- Surrounds a turning disc and leads loose tablets off it: one way in single file to a spout, the other way to a return hole.
- Datum: disc axis; z 0 at its underside; y to the rear; mm.
- Disc: 110 across, top at z 5 at the rim, rising to 8 at radius 14; 30 rpm either way.
- Supports: M4 posts with tops at z 0, at (-46, -45), (-46, 45), (46, 45).
- Spout: channel 30 wide inside, starting at y 59.5, z -3, falling rearward at 40°; side screws at y 74, z 6.
- Return: 24 hole at (42, -63) in a deck whose top is z -40.
- Side walls at x ±64.5; a supply trough passes above z 45.
- Holds about 0.2 kg of tablets; dusty, wiped clean.
- 450 a year.

Ring, gate, two outlets and a return tube have to line up with one disc, so they are a single ABS moulding.

The bore clears the disc by 0.7 to 0.8 mm. It is narrowest at z 17 and widens both up and down, so the two mould halves part there. The gate's underside lies at the same height, 12 mm above the disc's rim, and is meant to hold back tablets piled higher.

As drawn, the bowl misses single file. Tablets under 6 mm thick pass the gate two deep, and the lane to the spout is 24 mm wide, so small ones pass abreast. The heap also slips round the gate's inner end, which stops 11 mm outside that of the spout's wiper, and falls over the wiper's top at z 17. Before the bowl is made, the gate must run from the ring to this wiper's inner end and back along the wiper to the ring, from z 17 to the rim at z 43. It also needs an adjustable lower edge, and the lane an adjustable guide ahead of the wiper, set to pass 1.5 tablet thicknesses and 1.5 tablet widths.

The return leaks as drawn. 0.2 kg of tablets, about 0.25 l, fill the bowl to about z 32, so while the disc feeds the spout they spill over the return's wiper, whose top is also at z 17, and into the tube. Before the bowl is made, the return needs a gate of its own: from the ring, 30 mm before the opening as the disc turns back, to its wiper's inner end and back along the wiper to the ring, again from z 17 to 43. The two gates shut off about 23 of the bowl's 97 cm², so the heap then stands at about z 40, still below their tops.

Behind each outlet a wiper reaches down to z 7.6 and steers tablets off the disc. It clears the disc by 0.7 mm at its inner end but 2.6 mm at the rim, so very thin tablets need a trial.

Between the bore and each opening the drawing still has a flat ledge at z 2.5, 5.7 mm deep at the spout and 9.5 mm at the return tube. Nothing pushes the last tablets across, so they stay behind and can get into the next medicine. Before the bowl is made, both ledges must slope down from the bore at 40°, into the spout and into the tube.

The return tube ends 1 mm above the deck. Three 2.5 mm feet rest on the posts. The cross holes for the spout's screws are drilled afterwards, which saves side cores.

CAD program (build123d, mm):

```python
"""Feeder bowl."""

import math
from build123d import *

PLATE = 2
CLEAR = {2.9: 3.2, 3.5: 3.9, 4.2: 4.6, 3: 3.4, 4: 4.5, 5: 5.5, 6: 6.6, 8: 9}
PILOT = {2.9: 2.3, 3.5: 2.8, 4.2: 3.3}
DRAFT = 0.6
DECK_Z = 728
DISC_Y, DISC_D, DISC_Z = 105, 110, 770
BOWL_LEGS = ((-46, 60), (-46, 150), (46, 150))
RETURN_AT = (42, 42)
SPOUT = (30, 122, 24)
SPOUT_SCREW = (179, 776)
Z = Vector(0, 0, 1)
ADD = Mode.ADD
CUT = Mode.SUBTRACT


def spot(axis, u, v, w):
    """The point at w along an axis; (u, v) is (y, z) across x, (x, z) across y and (x, y) across z."""
    return Vector({"x": (w, u, v), "y": (u, w, v), "z": (u, v, w)}[axis])


def spots(axis, points, w):
    return [spot(axis, u, v, w) for u, v in points]


def about(half, middle=0):
    return middle - half, middle + half


def shifted(points, at):
    return [(u + at[0], v + at[1]) for u, v in points]


def rectangle(us, vs, r=0):
    return [(us[0], vs[0], r), (us[1], vs[0], r), (us[1], vs[1], r), (us[0], vs[1], r)]


def outline(axis, corners, w=0):
    """A face through corners (u, v) or (u, v, radius)."""
    points, ends = [spot(axis, c[0], c[1], w) for c in corners], []
    for k, p in enumerate(points):
        r = corners[k][2] if len(corners[k]) > 2 else 0
        a, b = (points[k - 1] - p).normalized(), (points[(k + 1) % len(points)] - p).normalized()
        half = math.acos(max(-1, min(1, a.dot(b)))) / 2
        ends.append((p + a * (r / math.tan(half)), p + (a + b).normalized() * (r / math.sin(half) - r), p + b * (r / math.tan(half))) if r else (p, None, p))
    edges = []
    for (start, middle, end), following in zip(ends, ends[1:] + ends[:1]):
        if middle is not None:
            edges.append(Edge.make_three_point_arc(start, middle, end))
        if (following[0] - end).length > 1e-6:
            edges.append(Edge.make_line(end, following[0]))
    return Face(Wire(edges))


def pegs(axis, d, points, span, mode=ADD):
    """Cylinders along an axis."""
    low, high = sorted(span)
    add([Solid.make_cylinder(d / 2, high - low, Plane(p, z_dir=spot(axis, 0, 0, 1))) for p in spots(axis, points, low)], mode=mode)


def holes(axis, d, points, span):
    pegs(axis, d, points, span, CUT)


def turned(profile, at=(0, 0), mode=ADD):
    """A profile (r, z) revolved about an upright axis."""
    add(Pos(*at) * Solid.revolve(outline("y", profile), 360, Axis.Z), mode=mode)


def drafted(corners, wide, narrow, mode=ADD, draft=DRAFT):
    """An outline that tapers from height wide to height narrow; its corners are rounded after the draft."""
    points = [c[:2] for c in corners]
    face = outline("z", points if outline("z", points).normal_at().Z > 0 else points[::-1])
    solid = Solid.extrude_taper(face, Z * abs(narrow - wide), draft)
    if rounded := [c for c in corners if any(c[2:])]:
        upright = [edge for edge in solid.edges() if abs(edge.tangent_at().Z) > 0.9]
        solid = solid.fillet(rounded[0][2], [min(upright, key=lambda edge: (edge.center() - Vector(c[:2])).length) for c in rounded])
    add(Pos(0, 0, wide) * (solid if narrow > wide else solid.mirror(Plane.XY)), mode=mode)


DECK_TOP = DECK_Z + PLATE
BOWL_TOP = 813
FEEDER_R, FEEDER_WALL, GATE_Z, OUTLET_H = DISC_D / 2 + 0.5, 2.5, 17, 26
RETURN_R, RETURN_ANGLE = math.dist(RETURN_AT, (0, DISC_Y)), math.degrees(math.atan2(RETURN_AT[1] - DISC_Y, RETURN_AT[0]))


def below_gate():
    turned([(0, 0), (FEEDER_R + 0.3, 0), (FEEDER_R, GATE_Z), (0, GATE_Z)])


def moulded_bowl():
    """Turned one way, the disc carries tablets under the gate to the spout; turned back, it sweeps the rest to the return tube."""
    r, wall, top, half = FEEDER_R, FEEDER_WALL, BOWL_TOP - DISC_Z, SPOUT[0] / 2
    legs, end = shifted(BOWL_LEGS, (0, -DISC_Y)), SPOUT_SCREW[0] - DISC_Y + 5
    with BuildPart() as room:
        below_gate()
        turned([(0, GATE_Z), (r, GATE_Z), (r + 0.4, top), (0, top)])
    with BuildPart() as bowl_:
        turned([(0, 0), (r + wall + 0.5, 0), (r + wall - 0.1, top), (0, top)])
        for x, y in legs:
            with Locations(Rot(0, 0, math.degrees(math.atan2(y, x)))):
                drafted(rectangle((r - 8, math.hypot(x, y) + 6), about(6), 5), 0, wall)
        drafted(rectangle(about(half), (r - 8, end)), 0, OUTLET_H)
        with Locations(Rot(0, 0, RETURN_ANGLE)):
            drafted(rectangle((r - 20, RETURN_R + 14), about(14), 13), 0, OUTLET_H)
            turned([(0, 0), (13.4, 0), (13, DECK_TOP + 1 - DISC_Z), (0, DECK_TOP + 1 - DISC_Z)], (RETURN_R, 0))
            drafted(rectangle((r - 20, RETURN_R + 11.6), about(11.6), 10.6), top, wall, CUT)
            turned([(0, wall), (10.5, wall), (11, DECK_TOP - DISC_Z), (0, DECK_TOP - DISC_Z)], (RETURN_R, 0), CUT)
        drafted(rectangle(about(half - 3), (r - 12, end + 3)), top, wall, CUT)
        drafted(rectangle(about(half - 3.6), (r + 6, end + 3)), wall, -1, CUT)
        for s in (-1, 1):  # bosses for the spout's screws
            drafted([(s * (half - 1), end - 15), (s * (half - 6), end - 8), (s * (half - 6), end - 1.5), (s * (half - 1), end - 1.5)], 0, SPOUT_SCREW[1] - DISC_Z + 3.5)
        add(room.part, mode=CUT)
        drafted([(-r - 1, -3), (-30, 28), (-12, 40), (-13, 42), (-31.5, 29.8), (-r - 1, 0.5)], GATE_Z, GATE_Z + 19)  # gate, 12 above the disc's rim
        for angle, s in ((90, -1), (RETURN_ANGLE, 1)):  # a wiper behind each outlet
            with Locations(Rot(0, 0, angle)):
                drafted([(r - 0.6, s * 12.6), (r - 1.3, s * 14.8), (29, -s * 5.4), (30.4, -s * 7)], GATE_Z, 7.6)
        holes("z", CLEAR[4], legs, (0, wall))
    return bowl_.part


moulding = moulded_bowl()
with BuildPart() as bowl_:
    add(moulding)
    holes("x", PILOT[2.9], shifted([SPOUT_SCREW], (-DISC_Y, -DISC_Z)), about(SPOUT[0] / 2))

result = bowl_.part
```
